Inside a robot's upper arm, this piece joins the shoulder drive's output to the elbow drive's, 445 mm on. Depths run from the joint plane into the arm.

Shoulder output: 53 deep, twelve M4 on a 57 mm circle, centring boss 39.96 mm. Elbow: 55 deep, twelve M3 on 40 mm, boss 28.96. The drives' flanges, 115 and 84 mm across, end 45 deep with their screw heads; bodies of 90 and 64 mm go on to the outputs.

The arm's body has a floor 14 deep, with six M5 threads 9.3 mm deep: at 52, 222 and 402 mm from the shoulder's axis, and 43.4, 35.8 and 27.7 mm to each side of the centre line. The cover's inside has a 66.5 mm radius round the shoulder and 46.5 round the elbow, a back 66 deep and a 40 mm edge radius. It needs M3 threads on the centre line at 48, 222 and 410 mm. There 5 mm spacers keep it off this piece, and three 2.4 mm cables run between the two, from drive to drive.

Loads: 50 N m at the shoulder and 17 at the elbow, up to 176 and 54 at the drives' peaks, and side knocks. Dry; 30 a year.

Strength is easy here: even the peak of 176 N m across walls at least 65 mm apart between their middles stays under 30 MPa. Stiffness against side knocks decides, so I use the depth there is. The spar is a channel 47 mm deep, milled from 6061, with its back 61 deep and its edges on the body's floor at 14. Six M5 screws clamp it there, and the body braces its open side at each pair.

Walls and channel floor are 3 mm. The seats are thicker, 8 mm at the shoulder and 6 mm at the elbow, to take countersunk screws. Both ends wrap round the drives, with shelves 46 deep that pass 1 mm over the screw heads.

The back edge has an 8 mm chamfer, without which it would hit the cover's rounded inside. Between the screws the walls are cut back to 28 deep, 14 mm clear of the floor, so it isn't a closed box.

CAD program (build123d, mm):

```python
"""Arm spar. A deep channel that joins the outputs of shoulder and elbow, and wraps round both reducers. The body braces its open side. x = 0 is the joint plane, and depths lie at -x; z runs from the shoulder's axis to the elbow's."""

import math
from typing import NamedTuple
from build123d import *

JOINT_GAP = 0.5  # on each side of a joint's middle plane
ARM_L = 445
ARM_ROOT_R = 69.5
ARM_TIP_R = 49.5
ARM_FLOOR = 14
SPAR_X, SPAR_T, SPAR_TIP_T = 53, 8, 6
SPAR_INSET, SPAR_WALL, SPAR_SHELF = 16.5, 3, 46  # from the arm's outline; the shelves pass over the reducers' screws
SPAR_OUT, SPAR_SINK, SPAR_SINK_D = SPAR_X + SPAR_T, 1.5, 10
SPAR_ROWS = (52, 222, 402)
SPAR_BOSS = 14.5
SPAR_SCREW_X = 22
SPAR_SCREWS = [(side * (ARM_ROOT_R + (ARM_TIP_R - ARM_ROOT_R) * z / ARM_L - SPAR_INSET - SPAR_BOSS / 2), z) for z in SPAR_ROWS for side in (-1, 1)]
ARM_COVER_SCREWS = [48, 222, 410]


class Motor(NamedTuple):
    """A frameless motor."""
    d: float
    stack: float
    length: float  # over the end windings
    gap_d: float
    bore: float
    rim: float
    torque: float
    grams: tuple  # stack, windings, rotor


class Joint(NamedTuple):
    """A hollow strain wave unit, its motor and the housing that joins them."""
    name: str
    size: int
    ratio: int
    rated: float
    flange: tuple  # diameter, thickness
    bolts: tuple  # radius, count, thread, length
    body: tuple  # diameter, depth below the seat
    face: float  # output face above the seat
    output: tuple  # diameter, bolt radius, count, thread
    shaft: tuple  # diameter, bore, length
    input: tuple  # diameter, bolt radius
    grams: tuple  # housing, output, input
    motor: Motor
    neck: tuple  # diameter, length
    pilot: float
    barrel: float
    back: float  # thickness of the housing's rear wall
    brake: bool
    tube: float  # diameter of the cable tube
    cap: float  # diameter of the output's recess, and of the next link's pilot
    standpipe: float = 0  # how far the tube stands above its cap, out of any water

    @property
    def input_z(self):
        return self.face + 1 - self.shaft[2]

    @property
    def stack_z(self):
        return self.input_z - 2 - self.motor.stack

    @property
    def rear_z(self):
        return self.input_z - MOTOR_ROOM - self.back

    @property
    def reader_z(self):
        return self.rear_z - BRAKE_L * self.brake + PILOT_H

    @property
    def tube_z(self):
        return self.reader_z - READER_L - RING_GAP - RING_T

    @property
    def mouth_z(self):
        return self.face + CAP_H + self.standpipe


MOTOR_ROOM = 18
BRAKE_L = 12
PILOT_H = 1
READER_L = 7
RING_T = 2
RING_GAP = 0.5
CAP_H = 4.5
MOTOR_60 = Motor(60, 10, 19, 43, 33, 1.8, 0.5, (67.9, 70, 53.6))
MOTOR_70 = Motor(70, 10, 20, 51, 40, 2, 0.75, (89.2, 102.9, 71.6))
SHOULDER = Joint("Shoulder", 25, 160, 67, (115, 9), (51, 12, 4, 50), (90, 27.5), 21, (76, 28.5, 12, 4), (35, 29, 55.5), (42, 17.75), (1428, 420, 200), MOTOR_70, (110, SPAR_X + JOINT_GAP - 21), 78, 78, 5, True, 15, 40)
ELBOW = Joint("Elbow", 17, 100, 24, (84, 7), (37, 12, 3, 55), (64, 28.5), 20, (54, 20, 12, 3), (24, 19, 56.5), (32, 13), (680, 200, 95), MOTOR_60, (80, 40), 69, 69, 0, True, 15, 29)
ELBOW_FACE_X = SPAR_TIP_T - SPAR_OUT
PITCH = {2: 0.4, 2.5: 0.45, 3: 0.5, 4: 0.7, 5: 0.8, 6: 1, 8: 1.25}
CLEAR = {2: 2.4, 2.5: 2.9, 3: 3.4, 4: 4.5, 5: 5.5, 6: 6.6, 8: 9}
CAP_HEAD = {2: 3.8, 2.5: 4.5, 3: 5.5, 4: 7, 5: 8.5, 6: 10, 8: 13}
SUNK_HEAD = 2.24  # ISO 10642, times the thread
UP = (Align.CENTER, Align.CENTER, Align.MIN)
DOWN = (Align.CENTER, Align.CENTER, Align.MAX)


def sin(degrees):
    return math.sin(math.radians(degrees))


def cos(degrees):
    return math.cos(math.radians(degrees))


def circle_of(radius, count, start=0):
    return [(radius * cos(start + k * 360 / count), radius * sin(start + k * 360 / count)) for k in range(count)]


def bolt_circle(radius, count):
    """Bolts that straddle the x axis."""
    return circle_of(radius, count, 180 / count)


def rod(d, low, high, at=((0, 0),), plane=Plane.XY, mode=Mode.ADD):
    """Cylinders on a plane's points, from low to high along its normal."""
    with Locations(*[plane.location * Pos(*point, low) for point in at]):
        Cylinder(d / 2, high - low, align=UP, mode=mode)


def bore(d, low, high, at=((0, 0),), plane=Plane.XY):
    rod(d, low, high, at, plane, Mode.SUBTRACT)


def block(x, y, z, mode=Mode.ADD):
    """A box between (low, high) on each axis."""
    with Locations((min(x), min(y), min(z))):
        Box(*(abs(b - a) for a, b in (x, y, z)), align=Align.MIN, mode=mode)


def tapped(size, depth, at, plane):
    """Blind threads that go in from the plane, drilled two pitches deeper."""
    bore(size, -depth, 0, at, plane)
    bore(size - PITCH[size], -depth - 2 * PITCH[size], -depth, at, plane)


def countersunk(size, depth, at, plane):
    bore(CLEAR[size], -depth, 0, at, plane)
    with Locations(*[plane.location * Pos(*point) for point in at]):
        Cone(CLEAR[size] / 2, SUNK_HEAD * size / 2, (SUNK_HEAD * size - CLEAR[size]) / 2, align=DOWN, mode=Mode.SUBTRACT)


def facing(way, x):
    """The plane at x that looks along +x or -x; its points are (way * y, z)."""
    return Plane((x, 0, 0), x_dir=(0, way, 0), z_dir=(way, 0, 0))


def bar_between(a, b, width):
    with BuildSketch() as sketch:
        SlotCenterPoint((Vector(a) + Vector(b)) / 2, Vector(b), width)
    return sketch.sketch


def windows_in(sketch, radius):
    """The roomier faces of a sketch, with their corners rounded."""
    shrunk = [Face(gap.outer_wire().offset_2d(-radius)) for gap in sketch.faces() if gap.area > 0.8 * radius * gap.outer_wire().length]
    return Sketch([Face(face.outer_wire().offset_2d(radius)) for face in shrunk])


def output_screws(joint):
    return bolt_circle(*joint.output[1:3])


def tapered_outline(root_r, tip_r):
    """Round about shoulder and elbow, with straight flanks between; its points are (y, z)."""
    lean = math.degrees(math.asin((root_r - tip_r) / ARM_L))
    root, tip = Vector(cos(lean), sin(lean)) * root_r, Vector(cos(lean), sin(lean)) * tip_r + Vector(0, ARM_L)
    with BuildSketch() as sketch:
        with BuildLine():
            ThreePointArc((-root.X, root.Y), (0, -root_r), root)
            Line(root, tip)
            ThreePointArc(tip, (0, ARM_L + tip_r), (-tip.X, tip.Y))
            Line((-tip.X, tip.Y), (-root.X, root.Y))
        make_face()
    return sketch.sketch


def arm_outline(inset=0):
    return tapered_outline(ARM_ROOT_R - inset, ARM_TIP_R - inset)


def about_joints(shoulder_r, elbow_r):
    return [Circle(shoulder_r), Pos(0, ARM_L) * Circle(elbow_r)]


def between_rows():
    return Pos(0, (SPAR_ROWS[0] + SPAR_ROWS[-1]) / 2) * Rectangle(2 * ARM_ROOT_R, SPAR_ROWS[-1] - SPAR_ROWS[0])


SPAR_COLLARS = (SHOULDER.flange[0] / 2 + 1, ELBOW.flange[0] / 2 + 1)  # radii that clear the reducers' flanges
SPAR_SHELVES = (SHOULDER.body[0] / 2 + 0.5, ELBOW.body[0] / 2 + 0.5)  # and their bodies
SPAR_COLLAR_Z, SPAR_SHELF_Z = (34, ARM_L - 31), ARM_L - 14  # where their horns end
SPAR_RELIEF, SPAR_BAYS = 28, [(near + 18, far - 16) for near, far in zip(SPAR_ROWS, SPAR_ROWS[1:])]  # the walls are lower between the screws
SPAR_STEP = (6, SPAR_X - 1)  # the inside steps in by so much at this depth, behind the chamfer


def spar_channel(inset=0):
    bosses = [bar_between((y, z), (math.copysign(ARM_ROOT_R, y), z), SPAR_BOSS) for y, z in SPAR_SCREWS]
    bosses += [Pos(0, ARM_COVER_SCREWS[1]) * Rectangle(2 * ARM_ROOT_R, 8)] * bool(inset)
    return windows_in((arm_outline(SPAR_INSET + SPAR_WALL + inset) & between_rows()) - bosses - about_joints(*[r + SPAR_WALL for r in SPAR_COLLARS]), 8.5)


outer, wide, channel, floor = facing(-1, -SPAR_OUT), (-ARM_ROOT_R, ARM_ROOT_R), spar_channel(), spar_channel(SPAR_STEP[0])
with BuildPart() as spar:
    extrude(outer * arm_outline(SPAR_INSET), SPAR_OUT - ARM_FLOOR, dir=(1, 0, 0))
    chamfer(spar.faces().sort_by(Axis.X)[0].edges(), SPAR_T)
    for z, seat, shelf, collar in zip((0, ARM_L), (-SPAR_X, ELBOW_FACE_X), SPAR_SHELVES, SPAR_COLLARS):
        bore(2 * shelf, seat, 0, [(0, z)], Plane.YZ)
        bore(2 * collar, -SPAR_SHELF, 0, [(0, z)], Plane.YZ)
    block((-SPAR_SHELF, 0), wide, (-ARM_ROOT_R, SPAR_COLLAR_Z[0]), Mode.SUBTRACT)
    block((-SPAR_SHELF, 0), wide, (SPAR_COLLAR_Z[1], 2 * ARM_L), Mode.SUBTRACT)
    block((ELBOW_FACE_X, 0), wide, (SPAR_SHELF_Z, 2 * ARM_L), Mode.SUBTRACT)
    for bay in SPAR_BAYS:
        block((-SPAR_RELIEF, 0), wide, bay, Mode.SUBTRACT)
    extrude(facing(-1, -SPAR_STEP[1]) * channel, SPAR_OUT, dir=(1, 0, 0), mode=Mode.SUBTRACT)
    extrude(facing(-1, SPAR_WALL - SPAR_OUT) * floor, SPAR_OUT, dir=(1, 0, 0), mode=Mode.SUBTRACT)
    bore(SHOULDER.cap, -SPAR_T, 0, plane=outer)
    bore(SPAR_SINK_D, -SPAR_SINK, 0, output_screws(SHOULDER), outer)
    countersunk(4, SPAR_T, output_screws(SHOULDER), outer.offset(-SPAR_SINK))
    bore(ELBOW.cap, -SPAR_T, 0, [(0, ARM_L)], outer)
    countersunk(3, SPAR_T, [(y, ARM_L + z) for y, z in output_screws(ELBOW)], outer)
    bore(CAP_HEAD[5] + 1, SPAR_SCREW_X - SPAR_OUT, 0, SPAR_SCREWS, outer)
    bore(CLEAR[5], -SPAR_OUT, 0, SPAR_SCREWS, outer)
    tapped(3, 5, [(0, z) for z in ARM_COVER_SCREWS], outer)

result = spar.part
```
